Dust must stay out of the ball guide of a small slide table. We need a seal for each end of its guide block, 2,000 a year.

The table is a channel that slides over the block, 100 mm at up to 200 mm/s. Taking the ball centres as the height datum, the channel's roof is 3.7 mm above. The channel is 24.6 mm wide, with a raceway for 3 mm balls in each leg, centred 12 mm from the middle. A run-out 0.9 mm high deepens each raceway to 14.4 mm from the middle. The legs end 2.1 mm below the datum, and the roof's corners have a 0.5 mm radius. The body's floor is 4.3 mm below the datum.

The seal is held between a plastic cap and a steel plate that stand 0.8 mm apart. Two 3.8 mm bosses pass through it at the datum height, 3.4 mm either side of the middle. Two 0.5 mm wires pass at 9.5 mm. Expect grease inside, and dust and oil mist outside.

The seal has to touch a moving channel lightly and live with grease, so it is NBR. A flat profile needs no mould: it is die cut from 0.8 mm sheet.

The edge bites 0.1 mm into the channel's roof and legs, and round lobes 3.2 mm high bite as much into the raceways' flanks. More bite would add drag to a small slide. A 1 mm sheet, squeezed by a fifth in the 0.8 mm gap, would be held without glue. But rubber keeps its volume: about 120 mm² squeezed by 0.2 mm would give 24 mm³, the wires' holes would take 5, and the other 19 would push some 70 mm of edge out by about 0.3 mm. So the sheet is only as thick as the gap, with 3.8 mm holes that leave no play on the bosses; the cap and the plate still keep it in place.

A sheet 22.6 mm wide with plain lobes would stay 1 mm clear of the legs and let dust in: above each lobe a gap 1 mm wide and 2.1 mm high would stay open, and in each run-out one of 0.8 by 0.9 mm. So the sheet is 24.8 mm wide from the roof down to the ends of the legs, with 0.6 mm corner radii at the roof, and each lobe has a tongue 1.1 mm high that reaches 14.5 mm from the middle.

The holes for the wires are 2 mm, loose enough to drop on; the seal is pushed onto the bosses by hand. An outline symmetrical about the ball centres would fit either way up, but its lower edge would end 0.5 mm above the floor, and dust would get in under it. So this one fits one way only, with its wide part up. Below the legs it goes on, 22.6 mm wide, to 4.4 mm below the datum, and bites 0.1 mm into the floor. The floor doesn't move against the seal, so this bite adds no drag. Dust can still come in under the legs, along the whole table, where no end seal can stop it.

The model, in CadQuery:

```python
"""Wiper. The ball centres, which are the height datum, lie at Y = 21.3; Z runs through the sheet."""

import cadquery as cq

GUIDE_W = 23
BALL_D = 3
BALL_Y = 12
BALL_Z = 21.3
CAP_SCREW_Y = 3.4
WIRE_END_Y = 9.5
WIPER_T = 0.8  # as thick as the gap: a squeeze would push the edge out
WIPER_BITE = 0.1
WIPER_HOLE = 3.8  # no play on the bosses
WIPER_EYE = 2
CHANNEL_TOP = 25
CHANNEL_W = 24.6
CHANNEL_R = 0.5
TABLE_Z = 19.2  # the ends of the legs
SEAT_Z = 17  # the body's floor
RUN_OUT_Y, RUN_OUT_H = 14.4, 0.9
SIDES = (-1, 1)


def wiper_section(thickness, gap=-WIPER_BITE, hole=WIPER_HOLE, eye=WIPER_EYE):
    """Follows the channel's roof and legs, the raceways with their run-outs, and the floor at a gap, which is a bite when negative.
    It fits one way up only."""
    # between the legs
    section = (
        cq.Workplane("XY")
        .box(CHANNEL_W - 2 * gap, CHANNEL_TOP - gap - TABLE_Z, thickness, centered=(True, False, False))
        .translate((0, TABLE_Z, 0))
        .edges("|Z and >Y")
        .fillet(CHANNEL_R - gap)
    )
    # down to the floor
    floor = (
        cq.Workplane("XY")
        .box(GUIDE_W - 0.4, BALL_Z - SEAT_Z - gap, thickness, centered=(True, False, False))
        .translate((0, SEAT_Z + gap, 0))
    )
    # lobes, and their tongues in the run-outs
    balls = cq.Workplane("XY", origin=(0, BALL_Z, 0))
    lobe_d = BALL_D - 2 * gap
    lobes = balls.slot2D(2 * BALL_Y + lobe_d, lobe_d).extrude(thickness)
    tongues = balls.rect(2 * (RUN_OUT_Y - gap), RUN_OUT_H - 2 * gap).extrude(thickness)

    holes = balls.pushPoints([(s * CAP_SCREW_Y, 0) for s in SIDES]).circle(hole / 2).extrude(thickness)
    eyes = balls.pushPoints([(s * WIRE_END_Y, 0) for s in SIDES]).circle(eye / 2).extrude(thickness)
    return section.union(floor).union(lobes).union(tongues).cut(holes).cut(eyes)


result = wiper_section(WIPER_T)
```
